- Turned by finger and thumb, this part winds film in a pocket camera. It must also let a one-way spring stop it from turning back.
- Datum: outer face of the boss on the camera's side, on the winding axis, outward positive.
- The boss is 17.4 mm across. A fixed hub on it is 12 mm across and 3.0 high. Leather round the boss stands 0.4 above its face and has an 18.4 mm hole.
- Winding shaft: 5 mm, ending at 7.4, with two flats 4 mm apart from 3.2 outward. It must turn with this part.
- The one-way spring wraps the hub from 0.4 to 3.0 and is 13.0 mm across when fitted. Its 0.5 mm wire tail points outward for 2 mm, 6.1 mm from the axis, and must be driven.
- Torque: 5 N of film pull at 12.5 mm radius, about 63 N·mm, either way.
- Sweat and dust.
- 20,000 a year.

Fingers must supply 63 N·mm. At 18 mm diameter that is 7 N at the rim, or 3.5 N each for finger and thumb. On smooth chrome, with sweaty fingers at a friction of about 0.2, each must press 18 N, and they tend to slip. So the rim has a straight knurl of 0.5 mm pitch, 0.2 mm deep and 18 mm across the crests. Its 45° flanks hold about 1.5 times what presses on them. Even if they take only a third of the pressure, the grip is 1.5 × 1/3 + 0.2 × 2/3, or about 0.6, and 6 N each is enough. The knob is turned from C360 brass bar, drilled and tapped in a jig, and chromed against sweat. The knurl is cut, not rolled, so that the rim doesn't grow.

It starts 0.3 mm above the boss, and has 0.2 mm all round it in the leather's hole, so it doesn't rub. A recess 13.6 mm across and 2.8 mm deep hides hub and spring, with 0.3 mm round the spring and 0.1 mm above the hub. From its floor a 0.55 mm hole, 2 mm deep, takes the spring's tail.

The shaft passes through a 5.1 mm bore and ends level with the knob's outer face, 7.1 mm above its base. An M2 set-screw hole 4.9 mm up meets one flat. It lies opposite the tail hole, so the two can't run into each other. The outer edge has a 0.6 mm chamfer.

CAD program (CadQuery, mm):

```python
"""Winding knob. Z = 0 is its base, 0.3 mm outward of the boss's face; +Z points outward."""

import cadquery as cq

PLAY = 0.1
KNOB_D = 18  # across the knurl's crests
KNURLS, KNURL_DEPTH = 113, 0.2  # 0.5 mm pitch
PIN_D = 5
WINDER_H = 7.1
WINDER_RECESS = 2.8
SET_SCREW_D = 2
SET_SCREW_Z = 4.9
HUB_D = 12
CLUTCH_WIRE = 0.5
CLUTCH_D = HUB_D + CLUTCH_WIRE - 0.3  # wound smaller than the hub
CLUTCH_TAIL, TAIL_L, TAIL_HOLE = (-CLUTCH_D / 2, 0), 2, 0.55


def turned(*profile):
    """A round piece from its half section (diameter, z)."""
    return (
        cq.Workplane("XZ")
        .polyline([(d / 2, z) for d, z in profile])
        .close()
        .revolve(360, (0, 0, 0), (0, 1, 0))
    )


knob = turned(
    (HUB_D + 1.6, 0),
    (KNOB_D, 0),
    (KNOB_D, WINDER_H - 0.6),
    (KNOB_D - 1.2, WINDER_H),
    (PIN_D + PLAY, WINDER_H),
    (PIN_D + PLAY, WINDER_RECESS),
    (HUB_D + 1.6, WINDER_RECESS),
)

tail_hole = (
    cq.Workplane("XY")
    .workplane(offset=WINDER_RECESS)
    .pushPoints([CLUTCH_TAIL])
    .circle(TAIL_HOLE / 2)
    .extrude(TAIL_L)
)
set_screw = (
    cq.Workplane("YZ")
    .pushPoints([(0, SET_SCREW_Z)])
    .circle(SET_SCREW_D / 2)
    .extrude(KNOB_D)
)

# Square cutters, corner inward, leave 90 degree grooves; they start half a pitch round, clear of the solid's seam
knurl = (
    cq.Workplane("XY")
    .polarArray(KNOB_D / 2 + 0.02, 180 / KNURLS, 360, KNURLS)
    .polygon(4, 2 * (KNURL_DEPTH + 0.02))
    .extrude(WINDER_H)
)

result = knob.cut(knurl).cut(tail_hole).cut(set_screw)
```
